Above the power parts in a robot's front bay, an electronics box and a main fuse need a level to stand on. From the hull's middle (x across, y to the rear), four posts with M6 threads end at x ±165, y -272 and -155. The box weighs about 1 kg and stands on rubber mounts with M4 studs, 226 x 106 mm apart round x 15, y -220. The fuse holder has two M5 screws at x -138, y -262 and -178. A contactor below, at x 0, y -185, gives off heat that must get away upward. Walls stand at x ±216, and their ledges, some 60 mm above this level, reach in to x ±180; whatever goes in is lowered between them. Cables drop at y -138 and y -310. The place is dry but shaken by rough ground. Yearly need: 300.

With little more than a kilogram to carry, a flat plate is enough. It is 5052-H32 aluminium, 3 mm thick, laser-cut and left bare in the dry hull.

It measures 356 x 149 mm with 8 mm corners. That reaches past all four posts and still leaves 5 mm to the cables behind it and 18 mm to those in front. On its way down it passes the walls' ledges with 2 mm on each side, so it can't be made wider.

A window of 176 x 76 mm under the box lets the contactor's heat rise past the rubber mounts instead of collecting under the plate. It stays inside the mounts' pattern and leaves strips of at least 34 mm in front and behind.

The box and fuse holes are sized for self-clinching nuts, 5.4 mm for M4 and 6.4 mm for M5. Nobody then has to hold a nut underneath, where the power parts are. The posts' screws pass 6.6 mm holes.

The model, in OpenSCAD:

```openscad
// Shelf.

$fn = 96;

CLEAR_M6 = 6.6;  // clearance hole by screw
CLINCH_M4 = 5.4;  // self-clinching nuts: hole
CLINCH_M5 = 6.4;
SPREADER_X = 178;
PLATE_R = 8;
PILLAR_X = 165;
PILLARS_Y = [-272, -155];
SHELF_Y = [-292, -143];
SHELF_T = 3;
SHELF_WINDOW = [176, 76, 15];
FUSE_AT = [-138, -220];
FUSE_SCREWS = 84;
BOX_AT = [15, -220];
BOX_POSTS = [226, 106];
eps = 0.01;

function mean(pair) = (pair[0] + pair[1]) / 2;
function span(pair) = pair[1] - pair[0];

// The four corners of a hole pattern.
function grid(size, at = [0, 0]) =
    [for (i = [-1, 1], j = [-1, 1]) at + [i * size[0] / 2, j * size[1] / 2]];

function row(pitch, count, middle = 0) =
    [for (k = [0 : count - 1]) middle + pitch * (k - (count - 1) / 2)];

PILLARS = [for (way = [1, -1], y = PILLARS_Y) [way * PILLAR_X, y]];
HOLDER_SCREWS = [for (y = row(FUSE_SCREWS, 2, FUSE_AT[1])) [FUSE_AT[0], y]];

module rounded_rectangle(width, height, r) {
    offset(r = r)
        square([width - 2 * r, height - 2 * r], center = true);
}

// Round holes through the shelf.
module holes(points, d) {
    for (p = points)
        translate([p[0], p[1], -eps])
            cylinder(d = d, h = SHELF_T + 2 * eps);
}

difference() {
    translate([0, mean(SHELF_Y), 0])
        linear_extrude(SHELF_T)
            rounded_rectangle(2 * SPREADER_X, span(SHELF_Y), PLATE_R);
    translate([BOX_AT[0], BOX_AT[1], -eps])
        linear_extrude(SHELF_T + 2 * eps)
            rounded_rectangle(SHELF_WINDOW[0], SHELF_WINDOW[1], SHELF_WINDOW[2]);  // lets the contactor's heat rise
    holes(PILLARS, CLEAR_M6);
    holes(grid(BOX_POSTS, BOX_AT), CLINCH_M4);
    holes(HOLDER_SCREWS, CLINCH_M5);
}
```
